Two shells close round a transformer core and glue together at the core's mid-plane, which is the datum. They keep wire tension and the shrinkage of the surrounding resin off the core. Please make one design serve as both shells: 10,000 a year.

The core is a rounded rectangular ring, eye 154.5 x 76 mm with 8 mm corners, 9 mm wide, reaching 11 mm either side of the datum. A 0.7 mm squeezed foam pad lies on each of its flat sides. The core needs at least 0.3 mm of side play. Copper wire of 1.4 mm is wound tightly round the closed shells, whose sides may stand no more than 2 mm off the core.

The coil is located by four spacers at X ±78.1, Y ±38.8 mm from the ring's centre. Their sockets are 4.2 mm across at the mouth and 4.0 mm at the bottom, and run from 17.3 to 22.3 mm off the datum. Resin cure is at 140 °C.

Glass-filled PBT is stiff, insulates and bears the 140 °C cure. At 10,000 shells a year an injection mould pays, and like shells need only one.

Walls are 1.2 mm and the floor 1.6 mm, so the sides stand 1.7 mm off the core. Play is 0.5 mm at the rim. The 0.75° of draft brings it to about 0.35 mm beside the core's flat side. The outer edges are rounded at 2 mm so that the wire bends without a nick.

One half of the rim has a lip 1 mm high and the other half a matching rebate. Turn a second shell over and lip meets rebate all round, with 0.1 mm for glue. The lap makes a longer path for resin than a butt joint.

Four pegs, 4 mm across and 9 mm long, stand in the middle of the ring's bends and reach the bottom of the sockets. The shell on the other side has them too, unused: the price of a single tool.

The model, in CadQuery:

```python
"""Core case. One of two like halves. They bear the wire's pull and the resin's shrinkage, and the core floats in them."""

from math import cos, radians, tan
import cadquery as cq

CORE_W, CORE_H, CORE_R = 154.5, 76, 8  # the core's eye
CORE_BUILD = 9
CORE_D = 22
FOAM_FITTED = 0.7
CASE_T, CASE_FLOOR, CASE_PLAY, CASE_R, CASE_DRAFT = 1.2, 1.6, 0.5, 2, 0.75
LAP_H, LAP_PLAY = 1, 0.1  # where the case's halves meet
PEG_D = 4
PEG_L = 9
CASE_OFF, CASE_H = CASE_PLAY + CASE_T, CORE_D / 2 + FOAM_FITTED + CASE_FLOOR
PEG_IN = CORE_R - (CORE_R + CORE_BUILD / 2) * cos(radians(45))  # the pegs stand in the middle of the core's bends
PEGS = [(x * (CORE_W / 2 - PEG_IN), y * (CORE_H / 2 - PEG_IN)) for y in (1, -1) for x in (-1, 1)]


def block(offset, start, end, taper=0):
    """A rounded block, its edge at the start measured out from the core's eye."""
    outline = (
        cq.Sketch()
        .rect(CORE_W + 2 * offset, CORE_H + 2 * offset)
        .vertices()
        .fillet(CORE_R + offset)
    )
    return cq.Workplane("XY", origin=(0, 0, start)).placeSketch(outline).extrude(end - start, taper=taper)


def ring(inner, outer, start, end, taper=0):
    """A ring that follows the core, its edges at Z 0 measured out from the core's eye."""
    lean = start * tan(radians(taper))
    return block(outer - lean, start, end, taper).cut(block(inner + lean, start, end, -taper))


def pegs():
    """The four pegs of one half of the case."""
    return (
        cq.Workplane("XY", origin=(0, 0, CASE_H))
        .pushPoints(PEGS)
        .circle(PEG_D / 2)
        .extrude(PEG_L, taper=CASE_DRAFT)
    )


def trough(inset=0, start=0, end=CASE_H):
    """One half of the case, filled, its rim at Z 0: the outside, or the room that lies so far inside."""
    return (
        ring(inset - CASE_OFF, CORE_BUILD + CASE_OFF - inset, start, end, CASE_DRAFT)
        .faces(">Z")
        .edges()
        .fillet(CASE_R - inset)
    )


middle = CASE_OFF - CASE_T / 2
lip = middle - LAP_PLAY

# The rim has a lip on the right and a rebate on the left
right = cq.Workplane("XY", origin=(LAP_PLAY, 0, 0)).box(CORE_W, 2 * CORE_H, CORE_D, centered=(False, True, True))
left = cq.Workplane("XY", origin=(-CORE_W, 0, 0)).box(CORE_W, 2 * CORE_H, CORE_D, centered=(False, True, True))

result = (
    trough()
    .union(ring(-lip, CORE_BUILD + lip, -LAP_H, 0).intersect(right))
    .cut(ring(-middle, CORE_BUILD + middle, 0, LAP_H + LAP_PLAY).intersect(left))
    .cut(trough(CASE_T, -LAP_H, CASE_H - CASE_FLOOR))
    .union(pegs())
)
```
